Opposite each servo horn in a walking robot, a plastic cheek 4 mm thick turns to and fro on a fixed pivot through a 5.3 mm hole. The pivot needs a sleeve round its M3 screw, whose 5.7 mm head clamps the sleeve against a threaded insert set flush in the plastic behind, while the cheek must stay free with about 0.5 mm on either face. The radial load reaches 15 N, wet snow and grit get in, no one will oil it, and 570 are needed a year.

The screw must be tight while the cheek stays loose, so the sleeve is longer than the cheek is thick: 5 mm against 4 mm, which gives the 0.5 mm on each face.

Its outside is 5 mm, a running fit of 0.15 mm all round in the hole. The 3.2 mm bore passes the screw and leaves a 0.9 mm wall to take the clamping force. The load is light: 15 N over 5 × 4 mm is under 1 MPa.

Plastic running on the screw's thread would soon be filed oval. A smooth turned aluminium sleeve avoids that, and hard anodising keeps it from scoring and corroding without oil.

It is turned, drilled and parted from bar, then faced to length, since length sets the play. A 0.3 mm chamfer on one end leads it into the hole.

CAD program (CadQuery, mm):

```python
"""Pivot bush."""

import cadquery as cq

BUSH_D, BUSH_BORE, BUSH_L, BUSH_EDGE = 5, 3.2, 5, 0.3  # idler pivot

result = (
    cq.Workplane("XY")
    .circle(BUSH_D / 2)
    .circle(BUSH_BORE / 2)
    .extrude(BUSH_L)
    .faces(">Z")
    .edges(cq.selectors.RadiusNthSelector(-1))
    .chamfer(BUSH_EDGE)
)
```
